The dial shows how far the crank of a dividing table has turned. Lengths count from its inner end.

- One crank turn moves the table 10 degrees; the user must read 10 minutes directly.
- Shaft: 9.96 mm, plain, right through.
- Inner neighbour: a fixed 30 mm collar with an index line, 0.5 mm away. A thrust washer, 16 mm across, stands out of it and reaches 0.5 mm past the dial's inner end.
- Outer neighbour: a handwheel's 25 mm hub, at 19.5 mm.
- Thrust of up to 415 N passes through the dial from hub to washer.
- It turns with the shaft, but the user can set it to zero at any angle.
- Oil, coolant and fingers.
- Yearly need: 1,500.

Ten degrees in steps of 10 minutes makes 60 lines. On a 26 mm diameter they lie 1.4 mm apart, which the eye can separate. The lines are V-shaped, 0.25 mm deep, with longer ones at every third and sixth place to help counting.

The dial also works as a spacer, so it is a solid steel ring 19.5 mm long and not a thin shell. A recess 17 mm across and 0.5 mm deep seats on the washer and keeps the dial clear of the fixed collar.

A radial M4 hole takes a set screw, which grips the plain shaft at any angle. The 8 mm wall holds the whole 6 mm screw.

Free-cutting steel is turned and engraved quickly. Satin chrome keeps rust off and glare down. A fine groove runs round the rim at 12.5 mm.

The model, in FreeCAD:

```python
"""Dial."""

import math
import FreeCAD as App
import Part
from FreeCAD import Vector

EDGE = 0.5  # broken edges
TICK_ANGLE = 60  # engraved lines
SHAFT_D = 10
SLEEVE_END = 64
SHIM_D, SHIM_T = 16, 1  # DIN 988
DIAL_AT, DIAL_L, DIAL_D, DIAL_SEAM, DIAL_SCREW = 64.5, 19.5, 26, 12.5, 15.7
DIAL_SCALE = 60, (6, 3, 3, 4, 3, 3), 0.25, 0
SEAM_W, SEAM_DEPTH = 0.4, 0.3


def ticks(part, d, scale, z=0, way=1):
    """Engraves the V-shaped lines of a scale on a rim of that diameter, from its end at z."""
    count, lengths, depth, first = scale
    half = 2 * depth * math.tan(math.radians(TICK_ANGLE / 2))
    r = d / 2
    profile = Part.Face(Part.makePolygon([
        Vector(r - depth, 0, z),
        Vector(r + depth, -half, z),
        Vector(r + depth, half, z),
        Vector(r - depth, 0, z),
    ]))
    lines = []
    for k in range(count):
        line = profile.extrude(Vector(0, 0, way * lengths[k % len(lengths)]))
        lines.append(line.rotated(Vector(0, 0, 0), Vector(0, 0, 1), first + k * 360 / count))
    return part.cut(lines)


SHIM_RECESS = SLEEVE_END + SHIM_T - DIAL_AT

outer = DIAL_D / 2
bore = SHAFT_D / 2
recess = (SHIM_D + 1) / 2
points = [
    Vector(recess, 0, 0),
    Vector(outer, 0, 0),
    Vector(outer, 0, DIAL_SEAM - SEAM_W / 2),
    Vector(outer - SEAM_DEPTH, 0, DIAL_SEAM - SEAM_W / 2),
    Vector(outer - SEAM_DEPTH, 0, DIAL_SEAM + SEAM_W / 2),
    Vector(outer, 0, DIAL_SEAM + SEAM_W / 2),
    Vector(outer, 0, DIAL_L - EDGE),
    Vector(outer - EDGE, 0, DIAL_L),
    Vector(bore, 0, DIAL_L),
    Vector(bore, 0, SHIM_RECESS),
    Vector(recess, 0, SHIM_RECESS),
]
profile = Part.Face(Part.makePolygon(points + points[:1]))
dial = profile.revolve(Vector(0, 0, 0), Vector(0, 0, 1), 360)
dial = dial.cut(Part.makeCylinder(4 / 2, DIAL_D, Vector(0, 0, DIAL_SCREW), Vector(1, 0, 0)))
dial = ticks(dial, DIAL_D, DIAL_SCALE)

result = dial
Part.show(result)
```
